Background: a power supply's circuit board, at up to 385 V, hangs under an earthed steel pan. Its solder points come closer to the steel than the 2.5 mm that air alone would need, so solid insulation has to lie between.

Sizes in mm; x across, y inward from the fan wall, which is the front, z up:
- Pan's inner face z 39.7, with two pads down to z 38.9. Side walls' inner faces at x 0.8 and 80.7; floor's at z 0.8.
- Board x 3 to 78.5, y 22.5 to 148.9, with a nose at x 43 to 54.5 reaching y 3. Highest solder tip z 37.9.
- Mains parts end at y 98 on the right.
- Standoffs 4.2 across at x 7 and 74.5, y 27.5 and 145.
- Keep clear: fan, x up to 40.9 and y up to 20.8; left ear, up to y 32; earth screw's head by the right wall, x 77.4 to 80.5, up to y 23.3; inner ears, from y 142.5.
- Flame retardant. 200,000 a year.

Flame-retardant polycarbonate sheet, 0.4 thick, insulates in one piece where several strips would leave seams. It is cut on a steel-rule die and folded warm, with 0.4 inside the bends.

The top panel rests against the pads at z 38.9, and its lower face leaves 0.6 to the longest solder tip. Two flaps drop 38 down the sides, between the board's edges and the walls. The right one stops at y 98, where the mains parts end; the left one starts at y 33, behind the ear, and runs to y 141.

A strip at the front, x 41.3 to 55.5, covers the board's nose beside the fan. At the back a narrower tail passes between the standoffs, so only the front two need holes. These are 4.8 across, 0.3 clear all round, and locate the sheet before the board goes on.

The part in FreeCAD (millimetres):

```python
"""Liner."""

import FreeCAD as App
import Part
from FreeCAD import Vector

WIDTH, LENGTH, HEIGHT = 81.5, 150, 40.5
SHEET, PLAY = 0.8, 0.1
INSET = SHEET + PLAY  # from an outer face to what lies just inside it
SIDE_EAR_END = 32
EMBOSS_H = 0.8
NOTCH_X = 41.3
INLET_X = 66
STANDOFFS = [(WIDTH / 2 + side * 33.75, y) for y in (27.5, 145) for side in (-1, 1)]
STANDOFF_D = 4.2
LINER_T, LINER_GAP, LINER_START, PRIMARY_END, LINER_END, LINER_TOP = 0.4, 1.8, 23.5, 98, 141, HEIGHT - SHEET - EMBOSS_H


def between(x, y, z):
    """A block between two values on each axis."""
    return Part.makeBox(x[1] - x[0], y[1] - y[0], z[1] - z[0], Vector(x[0], y[0], z[0]))


def round_top(block, radius):
    """Fillet the two top edges of a block that run along Y."""
    z_max = max(v.Z for v in block.Vertexes)
    edges = []
    for edge in block.Edges:
        a, b = [v.Point for v in edge.Vertexes]
        if min(a.z, b.z) > z_max - 1e-4 and abs(a.x - b.x) < 1e-4:
            edges.append(edge)
    return block.makeFillet(radius, edges)


top = LINER_TOP
outer = round_top(
    between((LINER_GAP, WIDTH - LINER_GAP), (LINER_START, LINER_END), (INSET, top)),
    2 * LINER_T,
)
inner = round_top(
    between(
        (LINER_GAP + LINER_T, WIDTH - LINER_GAP - LINER_T),
        (LINER_START, LINER_END),
        (INSET, top - LINER_T),
    ),
    LINER_T,
)
standoff_holes = [
    Part.makeCylinder(STANDOFF_D / 2 + 0.3, LINER_T, Vector(x, y, top - LINER_T))
    for x, y in STANDOFFS[:2]
]

liner = outer.cut(inner)
liner = liner.cut(between((0, LINER_GAP + 2 * LINER_T), (0, SIDE_EAR_END + 1), (0, top)))
liner = liner.cut(between((WIDTH - LINER_GAP - 2 * LINER_T, WIDTH), (PRIMARY_END, LINER_END), (0, top)))
liner = liner.fuse(between((NOTCH_X, INLET_X - 10.5), (2, LINER_END), (top - LINER_T, top)))
liner = liner.fuse(between((12, WIDTH - 12), (LINER_END, LENGTH - 2), (top - LINER_T, top)))
for hole in standoff_holes:
    liner = liner.cut(hole)

result = liner.removeSplitter()
Part.show(result)
```
